- Carries a temperature-compensating strip and makes it follow a dial's cam while it rocks on a screw.
- Datum: the screw's axis, at the strip's inner face. "Out" is toward the screw.
- Strip: 7.5 mm wide, lies on this part's outer face, held by 1.5 mm rivets 15 and 20 mm forward.
- Cam: 35.2 mm forward and 3.8 mm up. Its surface pushes outward, from 3.4 mm out at its lowest to 5.8 mm.
- Case wall: 1.8 mm inward. The part must push itself off this wall with at least 4 N, behind the screw, so that it stays on the cam.
- Case ledge: 6 mm below the axis, 8 to 29 mm forward; it guides the part.
- The trip lever adds 1.5 N outward, 26.8 mm behind the screw.
- -20 to 60 °C; 50,000 a year.

It has to be stiff between rivets and cam but springy against the wall. One blank of 0.4 mm stainless spring steel does both, with bends where stiffness is needed.

The middle is a channel 12 mm wide with flanges turned up on both sides; the lower flange runs on the ledge. A 4.4 mm wide finger steps out to the cam. At full cam lift, where the tongue pushes with 6.8 N, it carries (1.5 × 26.8 + 6.8 × 5) / 35.2 = 2.1 N, which gives about 155 MPa at its root.

A 5 mm wide tongue runs back past the screw and touches the wall 5 mm behind it. At 14.5 mm long its rate is 5.1 N/mm. A tongue that ends at the wall when free pushes with 0 N instead of 4 N at the lowest cam setting, and 4 N takes 4 / 5.1 = 0.8 mm of set. This one is set 1 mm, so that its end stands 2.8 mm inward of the datum when free, and pushes with 5.1 N. The 1.1 N to spare is for scatter: steel 0.01 mm thinner costs 0.4 N, and an end that stands 0.1 mm short costs 0.5 N. Full cam lift presses the tongue 0.34 mm further, to 6.8 N, and its root sees 6.8 × 14.5 / 0.133 = 740 MPa. That calls for a hard spring temper. All bends have a 1.6 mm inside radius, four thicknesses.

The model, in FreeCAD:

```python
"""Carrier spring. Tongue and trip load both press its finger on the cam and the compensator on the calibration screw"""

from math import cos, tan
import FreeCAD as App
import Part
from FreeCAD import Vector

INNER_X = 34.6
DIAL_X = 39.2
CAM_LOW = 0.6
CARRIER_AT = (36.4, -39.7, 53.6)
CARRIER_T, CARRIER_R, CARRIER_W, CARRIER_ARMS, SPRING_W = 0.4, 1.6, 12, (-25, -12), 5
SPRING_SET = 1  # the free tongue ends this far beyond the face of the case wall, which presses it back
RIVET_D = 1.5
RIVETS = [(-15, 0), (-20, 0)]
ARM_LINE = [(x, side * (CARRIER_W - CARRIER_T) / 2) for x, side in [(3, -1), (-CARRIER_T / 2, -1), (-CARRIER_T / 2, 1), (3, 1)]]
CARRIER_WEB, FINGER_Z = (-26.5, -10.5, 3.8), (1.4, 5.8)  # front, back and half width; the cam finger's edges
FINGER_X = DIAL_X + CAM_LOW + CARRIER_T / 2 - CARRIER_AT[0]
FINGER_LINE = [(-CARRIER_T / 2, CARRIER_WEB[0]), (-CARRIER_T / 2, -28.4), (FINGER_X, -32.2), (FINGER_X, -35.9)]
SPRING_LINE = [(-CARRIER_T / 2, CARRIER_WEB[1]), (-CARRIER_T / 2, -9.5), (INNER_X - SPRING_SET + CARRIER_T / 2 - CARRIER_AT[0], 5)]


def band(line, thickness, radius):
    """The section of a strip that is bent along a line, with that inside radius."""
    points = [Vector(x, y, 0) for x, y in line]
    ways = [(b - a).normalize() for a, b in zip(points, points[1:])]
    middle = radius + thickness / 2
    sides, starts, ends = [], [], []
    for side in (-1, 1):
        def across(way):
            return Vector(0, 0, 1).cross(way).normalize() * (side * thickness / 2)

        edges = []
        at = points[0] + across(ways[0])
        starts.append(at)
        for corner, a, b in zip(points[1:], ways, ways[1:]):
            turn = a.getAngle(b)
            reach = middle * tan(turn / 2)
            inward = (b - a).normalize() * (middle / cos(turn / 2) - middle)
            bend = [corner - a * reach + across(a), corner + inward + across(a + b), corner + b * reach + across(b)]
            edges.append(Part.LineSegment(at, bend[0]).toShape())
            edges.append(Part.Arc(*bend).toShape())
            at = bend[2]
        ends.append(points[-1] + across(ways[-1]))
        edges.append(Part.LineSegment(at, ends[-1]).toShape())
        sides.append(edges)
    start = Part.LineSegment(starts[1], starts[0]).toShape()
    end = Part.LineSegment(ends[0], ends[1]).toShape()
    return Part.Face(Part.Wire(sides[0] + [end] + sides[1][::-1] + [start]))


front, back, half = CARRIER_WEB
web = Part.makeBox(CARRIER_T, back - front, 2 * half, Vector(-CARRIER_T, front, -half))

arms = band(ARM_LINE, CARRIER_T, CARRIER_R).rotated(Vector(0, 0, 0), Vector(1, 0, 0), 90)
arms = arms.translated(Vector(0, CARRIER_ARMS[0], 0)).extrude(Vector(0, CARRIER_ARMS[1] - CARRIER_ARMS[0], 0))

finger = band(FINGER_LINE, CARRIER_T, CARRIER_R).translated(Vector(0, 0, FINGER_Z[0]))
finger = finger.extrude(Vector(0, 0, FINGER_Z[1] - FINGER_Z[0]))

corners = [(front, 0), (front + 0.8, half), (front, FINGER_Z[1]), (front, 0)]
gusset = Part.Face(Part.makePolygon([Vector(-CARRIER_T, y, z) for y, z in corners])).extrude(Vector(CARRIER_T, 0, 0))

spring = band(SPRING_LINE, CARRIER_T, CARRIER_R).translated(Vector(0, 0, -SPRING_W / 2))
spring = spring.extrude(Vector(0, 0, SPRING_W))

carrier = web.multiFuse([arms, finger, gusset, spring]).removeSplitter()
for y, z in RIVETS:
    carrier = carrier.cut(Part.makeCylinder((RIVET_D + 0.1) / 2, 2, Vector(-1, y, z), Vector(1, 0, 0)))

result = carrier
Part.show(result)
```
